Air at up to 0.6 MPa moves this piston 5 mm each way in a finished 31.975 mm bore, once a second, and it pushes with 480 N and pulls with 435 N on a 9.96 mm steel rod. Measured forwards from the rod's end face, with the piston at rest, the cylinder's cap lies at -6 mm, a fixed 19 mm boss that must end the stroke starts at 7.3, and the ring-shaped room round the boss, 31.8 mm across, ends at 11.3. It carries a 32 × 24 × 3 mm double-acting seal, a split magnet ring 30.8 × 23.5 × 3 mm, and an M5 bolt whose 8.9 mm sealed head clamps it to the rod with 3 kN; the gripper maker needs 1,500 a year.

Little length is free between cap and boss, so the piston is hollow in front and nests over the boss. The hollow is 20 mm across and its floor lies 2.3 mm ahead of the rod's end, where it meets the boss after exactly 5 mm. The same 2.3 mm forms the pilot for the rod. The skirt stops 0.5 mm short of the end of its room.

A 2 mm web lies between the rod and the bolt head. The 3 kN clamp spreads over about 30 mm² under the head, so the web bears 99 MPa, which 6061-T6 carries.

The seal groove is 3.25 mm wide and the magnet groove 3.15. In front of the magnet the skirt is only 30.8 mm across, so the split ring can be opened over it.

All features are round, so the piston is turned, with land and rod seat in one set-up. It is hard anodised for wear, and the land keeps 0.06 mm of play after the coat.

The part in CadQuery (millimetres):

```python
"""Piston, drawn forwards along +z from its rear face; the rod's end face lies at z = 5.7."""

import cadquery as cq

BREAK = 0.3
LEAD_W, LEAD_H = 0.4, 0.8  # lead-in wherever a seal enters; it opens wider than the seal
ANODISE_UM = 25  # on the piston and in the cylinder's bore; half of it grows outward
COAT = ANODISE_UM / 1000  # what the coat takes from a bore, and adds to a land
PISTON_PLAY = 0.06
BORE_D = 32
ROD_D = 10
MAGNET_D = 30.8
MAGNET_BORE = 23.5
PISTON_D, PISTON_H = BORE_D - 2 * COAT - PISTON_PLAY, 11.5
CROWN_D, CROWN_H = 24, 0.5
SEAL_GROOVE_D, SEAL_GROOVE_Z, SEAL_GROOVE_W = 24, 2.7, 3.25  # for a 32 x 24 x 3 piston seal
MAGNET_GROOVE_Z, MAGNET_GROOVE_W = 7.5, 3.15
HOLLOW_D, HOLLOW_Z, ROD_SEAT_Z = 20, 8, 5.7
HEAD_BORE_D, HEAD_SEAT_Z, SHANK_HOLE_D = 9, 3.7, 5.5


def half_section(*points):
    """A section to revolve about z, from (radius, z) corners."""
    return cq.Workplane("XZ").polyline(points).close()


land, skirt, head, rod = PISTON_D / 2, MAGNET_D / 2, HEAD_BORE_D / 2, ROD_D / 2
seal_top, magnet_top = SEAL_GROOVE_Z + SEAL_GROOVE_W, MAGNET_GROOVE_Z + MAGNET_GROOVE_W
piston = half_section(
    (head + LEAD_W, 0), (CROWN_D / 2, 0), (CROWN_D / 2 + CROWN_H, CROWN_H), (land - BREAK, CROWN_H), (land, CROWN_H + BREAK),
    (land, SEAL_GROOVE_Z), (SEAL_GROOVE_D / 2, SEAL_GROOVE_Z), (SEAL_GROOVE_D / 2, seal_top), (land, seal_top),
    (land, MAGNET_GROOVE_Z - BREAK), (land - BREAK, MAGNET_GROOVE_Z), (MAGNET_BORE / 2, MAGNET_GROOVE_Z),
    (MAGNET_BORE / 2, magnet_top), (skirt, magnet_top), (skirt, PISTON_H - BREAK), (skirt - BREAK, PISTON_H),
    (HOLLOW_D / 2 + BREAK, PISTON_H), (HOLLOW_D / 2, PISTON_H - BREAK), (HOLLOW_D / 2, HOLLOW_Z),
    (rod + BREAK, HOLLOW_Z), (rod, HOLLOW_Z - BREAK), (rod, ROD_SEAT_Z), (SHANK_HOLE_D / 2, ROD_SEAT_Z),
    (SHANK_HOLE_D / 2, HEAD_SEAT_Z), (head, HEAD_SEAT_Z), (head, LEAD_H),
).revolve(360, (0, 0, 0), (0, 1, 0))

result = piston
```
